A steering servo is sold with a horn that turns its shaft's motion into the push of a steering rod. The user fits it and picks the rod's hole.

- Shaft: 25-tooth spline, 5.9 mm across the tips and 5.2 mm across the roots, standing 4.0 mm above the case.
- Held by an M3 x 8 screw with a 5 mm head, on a toothed washer 6 mm across.
- Rod fittings need holes of 1.5 mm, at several radii, the longest at 15 mm or more.
- The rod pushes with 53 N at the outermost hole when the servo stalls.
- The user must be able to set straight-ahead more finely than one spline tooth, 14.4°.
- No play on the spline, yet removable by hand tools.
- Dry tracks, knocks, 0 to 40 °C.
- 10,000 a year.

Four arms solve the fine setting. A quarter turn is 6.25 teeth, so each arm stands a quarter of a tooth off from the last, and straight-ahead can be set in steps of 3.6°.

I mould it in acetal, which is tough and springy enough to press on a spline. The socket is 3.5 mm deep and 0.02 mm tight, with a tapered mouth, and its hub stops 0.5 mm above the case.

Each arm has holes at 7.5, 10.5, 13.5 and 16.5 mm. It is 2 mm thick and tapers from about 8 mm at the root to a rounded tip of R2.3, following the bending moment. At the root, where the corner's rounding ends, 53 N x 10.6 mm gives about 25 MPa, well under half of what acetal yields at. The corners between the arms are rounded R1.8.

The washer and the lower part of the screw's head sit in a well 6.2 mm across and 1.4 mm deep, over 1 mm of plastic. A ribbed groove round the well takes out thick material.

CAD program (FreeCAD, mm):

```python
"""Horn."""

import FreeCAD as App
import Part
from FreeCAD import Vector
from math import acos, atan, cos, hypot, pi, sin, sqrt, tan

SPLINE_D = 5.9
SPLINE_TEETH, SPLINE_ROOT_D, SPLINE_LAND = 25, 5.2, 0.12
HORN_R, HORN_TIP_R, HORN_ROOT_W, HORN_ROOT_X, HORN_CROTCH_R, HORN_T, HORN_H, HORN_EDGE_R = 19.5, 2.3, 8.2, 7.2, 1.8, 2, 5.9, 0.3
HORN_ARMS, HORN_BLEND_R = 4, 4
HORN_HOLE_D, HORN_HOLE_R, HORN_HOLE_PITCH, HORN_HOLES = 1.5, 7.5, 3, 4
HORN_WELL_D, HORN_WELL_H, HORN_RING_D, HORN_GROOVE_D, HORN_GROOVE_H, HORN_RIB, HORN_RIBS, HORN_BORE = 6.2, 1.4, 7.3, 9.2, 1.0, 0.6, 8, 3.2
HORN_HUB_D, HORN_HUB_ROOT, HORN_SOCKET_H, HORN_SOCKET_LEAD, HORN_TIGHT = 8.8, 0.6, 3.5, 0.6, 0.02  # a light press on the spline
UP = Vector(0, 0, 1)


def polar(r, angle):
    return r * cos(angle), r * sin(angle)


def at_height(edges, z):
    return [e for e in edges if abs(e.CenterOfMass.z - z) < 0.001]


def serration(grow=0.0):
    """The corners of the spline's section: straight flanks, with a land at tip and root."""
    step, tip, root = 2 * pi / SPLINE_TEETH, SPLINE_D / 2 + grow, SPLINE_ROOT_D / 2 + grow
    at_tip, at_root = (SPLINE_LAND + grow) / 2 / tip, step / 2 - (SPLINE_LAND - grow) / 2 / root
    return [polar(r, k * step + a) for k in range(SPLINE_TEETH) for r, a in ((root, -at_root), (tip, -at_tip), (tip, at_tip), (root, at_root))]


def turned(profile):
    """A solid of revolution about Z from its half section, as (radius, z)."""
    points = [Vector(r, 0, z) for r, z in profile]
    return Part.Face(Part.makePolygon(points + points[:1])).revolve(Vector(0, 0, 0), UP, 360)


def horn_plan():
    tip_x = HORN_R - HORN_TIP_R
    run, rise = tip_x - HORN_ROOT_X, HORN_ROOT_W / 2
    lean = atan(rise / run) - (pi / 2 - acos(HORN_TIP_R / hypot(run, rise)))
    touch = (tip_x + HORN_TIP_R * sin(lean), HORN_TIP_R * cos(lean))

    # blend from the arm's root to its taper
    blend_x, blend_y = HORN_ROOT_X - HORN_BLEND_R * tan(lean / 2), rise - HORN_BLEND_R
    blend_mid = (blend_x + HORN_BLEND_R * sin(lean / 2), blend_y + HORN_BLEND_R * cos(lean / 2))
    blend_end = (blend_x + HORN_BLEND_R * sin(lean), blend_y + HORN_BLEND_R * cos(lean))

    # rounded crotch between two arms
    crotch = rise + HORN_CROTCH_R
    crotch_mid = crotch - HORN_CROTCH_R / sqrt(2)

    side = [touch, blend_end, blend_mid, (blend_x, rise), (crotch, rise)]
    outline = [(x, -y) for x, y in reversed(side)] + [(HORN_R, 0)] + side + [(crotch_mid, crotch_mid), (rise, crotch)]
    edges = []
    for k in range(HORN_ARMS):
        turn = App.Rotation(UP, 360 * k / HORN_ARMS)
        p = [turn.multVec(Vector(x, y, 0)) for x, y in outline]
        edges += [
            Part.LineSegment(p[0], p[1]).toShape(),
            Part.Arc(p[1], p[2], p[3]).toShape(),
            Part.LineSegment(p[3], p[4]).toShape(),
            Part.Arc(p[4], p[5], p[6]).toShape(),
            Part.LineSegment(p[6], p[7]).toShape(),
            Part.Arc(p[7], p[8], p[9]).toShape(),
            Part.LineSegment(p[9], p[10]).toShape(),
            Part.Arc(p[10], p[11], p[12]).toShape(),
        ]
    return Part.Face(Part.Wire(edges))


under = HORN_H - HORN_T
horn = horn_plan().translated(Vector(0, 0, under)).extrude(Vector(0, 0, HORN_T))
horn = horn.makeFillet(HORN_EDGE_R, at_height(horn.Edges, HORN_H))
hub = turned([(0, 0), (HORN_HUB_D / 2 - 0.3, 0), (HORN_HUB_D / 2 - 0.1, 0.2), (HORN_HUB_D / 2, under - HORN_HUB_ROOT), (HORN_HUB_D / 2 + HORN_HUB_ROOT, under), (0, under)])
horn = horn.fuse(hub).removeSplitter()

holes = []
for k in range(HORN_ARMS):
    for i in range(HORN_HOLES):
        x, y = polar(HORN_HOLE_R + i * HORN_HOLE_PITCH, 2 * pi * k / HORN_ARMS)
        holes.append(Part.makeCylinder(HORN_HOLE_D / 2, HORN_T, Vector(x, y, under)))
horn = horn.cut(holes)

# ribbed groove round the screw's well
floor = HORN_H - HORN_GROOVE_H
groove = Part.makeCylinder(HORN_GROOVE_D / 2, HORN_GROOVE_H, Vector(0, 0, floor))
groove = groove.cut(Part.makeCylinder(HORN_RING_D / 2, HORN_GROOVE_H, Vector(0, 0, floor)))
rib_length = HORN_GROOVE_D - HORN_RING_D + 1
rib = Part.makeBox(rib_length, HORN_RIB, HORN_GROOVE_H, Vector((HORN_RING_D - rib_length) / 2, -HORN_RIB / 2, floor))
groove = groove.cut([rib.rotated(Vector(0, 0, 0), UP, 360 * k / HORN_RIBS) for k in range(HORN_RIBS)])
horn = horn.cut(groove)

horn = horn.cut(Part.makeCylinder(HORN_WELL_D / 2, HORN_WELL_H, Vector(0, 0, HORN_H - HORN_WELL_H)))
horn = horn.cut(Part.makeCylinder(HORN_BORE / 2, HORN_H))

# socket for the 25T spline
corners = [Vector(x, y, 0) for x, y in serration(-HORN_TIGHT / 2)]
socket = Part.Face(Part.makePolygon(corners + corners[:1])).extrude(Vector(0, 0, HORN_SOCKET_H))
horn = horn.cut(socket)
horn = horn.cut(Part.makeCone(SPLINE_D / 2 + 0.1, SPLINE_D / 2 + 0.1 - HORN_SOCKET_LEAD, HORN_SOCKET_LEAD))

result = horn
Part.show(result)
```
